We need the rotor shaft of a 15 kW track motor: 60 N m rated, 95 N m peak, 8,400 rpm, reversing. Stations are in mm from the vehicle's middle, going outward.

- Resolver rotor, bore 20, glued: 80 to 92.
- Ball bearings 35 x 62 x 14: from 97 (floating) and from 223 (fixed).
- Magnet rotor, bore 44, shrunk on: 113 to 209. It goes on from the inner end.
- Spacer ring, bore 30: 237 to 241.
- Brake hub, bore 30: 241 to 275, with an 8 x 7 x 28 key centred at 258 and a DIN 471 circlip for 30 behind it.
- Reducer's sun gear, bore 30: 312 to 352, same key centred at 331.

The housing is dry and gets hot. 240 a year.

The torque leaves at the far end, past the circlip's groove and both keyways. Taking only 26 mm as sound under a keyway, 95 N m gives 16 x 95,000 / (π x 26³) = 28 MPa of shear. That is low for 42CrMo4, which leaves margin for reversing and for the notches.

The shaft is turned from both ends, 272 long, and the diameters step down from a collar of 50, 8 wide, beside the rotor. The rotor slides on from the inner end and stops against it. Its seat is ground to 44.08, so the shrunk joint carries the torque without a key. The bearing seats are ground to 35.01, to grip the inner rings. Between the seats I drop to 41, so that each bearing has a shoulder. The grinding wheel can't run out there: 41 stands 3 mm above the bearing seats, and the rotor's seat ends at the collar. No wheel grinds a sharp corner, so each seat has an undercut DIN 509 F 0.6 x 0.3 at its shoulder, at 111, 209 and 223. The one at 223 leaves 34.4 mm for the torque, more than the 26 under a keyway.

The keyways are 4 deep and in line, so one set-up cuts both. The seats are ground last, since at 8,400 rpm they have to run true to one another.

The model, in OpenSCAD:

```openscad
// Motor shaft. Stands where it does in the drive: z is the distance from the vehicle's middle.

$fn = 96;
eps = 0.01;

STATOR_X = 99;
BRAKE_X = 240;
STATOR_L = 124;
ROTOR_BORE = 44;
STACK_L = 96;
BRAKE_HUB = 34;
CIRCLIP = [28.6, 37, 1.5];
CIRCLIP_GROOVE = 1.6;
RESOLVER = [20, 52, 12];
MOTOR_BEARING = [35, 62, 14];
SHAFT_D = 30;
SHAFT_ENDS = [80, 352];
KEY = [28, 8, 7];
KEY_X = [258, 331];
SEAT_FIT = 0.01;  // the motor shaft is ground this much over size: k5 for its bearings,
ROTOR_FIT = 0.08; // and for the shrunk-on rotor
BOND = 0.04;      // play for retaining compound
UNDERCUT_R = 0.6; // DIN 509 F 0.6 x 0.3, where a ground seat meets its shoulder

WALL_X = STATOR_X + STATOR_L;
BEARINGS_X = [STATOR_X - 2, WALL_X];
STACK_X = STATOR_X + (STATOR_L - STACK_L) / 2;
BRAKE_HUB_X = BRAKE_X + 1;

r = SHAFT_D / 2 - 0.005;
seat = (MOTOR_BEARING[0] + SEAT_FIT) / 2;
rotor = (ROTOR_BORE + ROTOR_FIT) / 2;
collar = STACK_X + STACK_L;
first = BEARINGS_X[0];
last = BEARINGS_X[1];
tail = (RESOLVER[0] - BOND) / 2;
land = ROTOR_BORE / 2 - 1.5;
top = ROTOR_BORE / 2 + 3;
groove = [BRAKE_HUB_X + BRAKE_HUB, BRAKE_HUB_X + BRAKE_HUB + CIRCLIP_GROOVE];

function reverse(points) = [for (i = [len(points) - 1 : -1 : 0]) points[i]];

// From a seat to the face of its shoulder at z, which lies toward into; the corner is rounded, and the face cut 0.2 deep.
function undercut(r, z, into) =
    let (
        floor_r = r - 0.3,
        slope = atan(0.3 / 2.1),
        centre = [floor_r + UNDERCUT_R,
                  z + into * (0.3 - UNDERCUT_R * (tan(slope) + 1 / cos(slope)))],
        steps = 16
    )
    [
        [r, z - 2.5 * into],
        [floor_r, z - 1.4 * into],
        for (i = [0 : steps])
            let (a = 180 - (90 + slope) * i / steps)
            centre + UNDERCUT_R * [cos(a), into * sin(a)],
        [floor_r + 2.1, z]
    ];

// Half section to revolve about Z, as (r, z).
module section() {
    polygon([
        [0, SHAFT_ENDS[0]],
        [tail - 0.5, SHAFT_ENDS[0]],
        [tail, SHAFT_ENDS[0] + 0.5],
        [tail, SHAFT_ENDS[0] + RESOLVER[2]],
        [r - 0.5, SHAFT_ENDS[0] + RESOLVER[2]],
        [r, SHAFT_ENDS[0] + RESOLVER[2] + 0.5],
        [r, first],
        [seat - 0.5, first],
        [seat, first + 0.5],
        each undercut(seat, first + MOTOR_BEARING[2], 1),
        [land, first + MOTOR_BEARING[2]],
        [rotor, STACK_X],
        each undercut(rotor, collar, 1),
        [top, collar],
        [top, collar + 8],
        [land, collar + 8],
        [land, last],
        each reverse(undercut(seat, last, -1)),
        [seat, last + MOTOR_BEARING[2] - 0.5],
        [seat - 0.5, last + MOTOR_BEARING[2]],
        [r, last + MOTOR_BEARING[2]],
        [r, groove[0]],
        [CIRCLIP[0] / 2, groove[0]],
        [CIRCLIP[0] / 2, groove[1]],
        [r, groove[1]],
        [r, SHAFT_ENDS[1] - 1],
        [r - 1, SHAFT_ENDS[1]],
        [0, SHAFT_ENDS[1]]
    ]);
}

module keyway() {
    rotate([0, 90, 0])
        linear_extrude(5)
            hull()
                for (side = [-1, 1])
                    translate([side * (KEY[0] - KEY[1]) / 2, 0])
                        circle(d = KEY[1]);
}

difference() {
    rotate_extrude() section();

    // DIN 6885 keyways, 8 x 4
    for (z = KEY_X)
        translate([SHAFT_D / 2 - 4, 0, z])
            keyway();
}
```
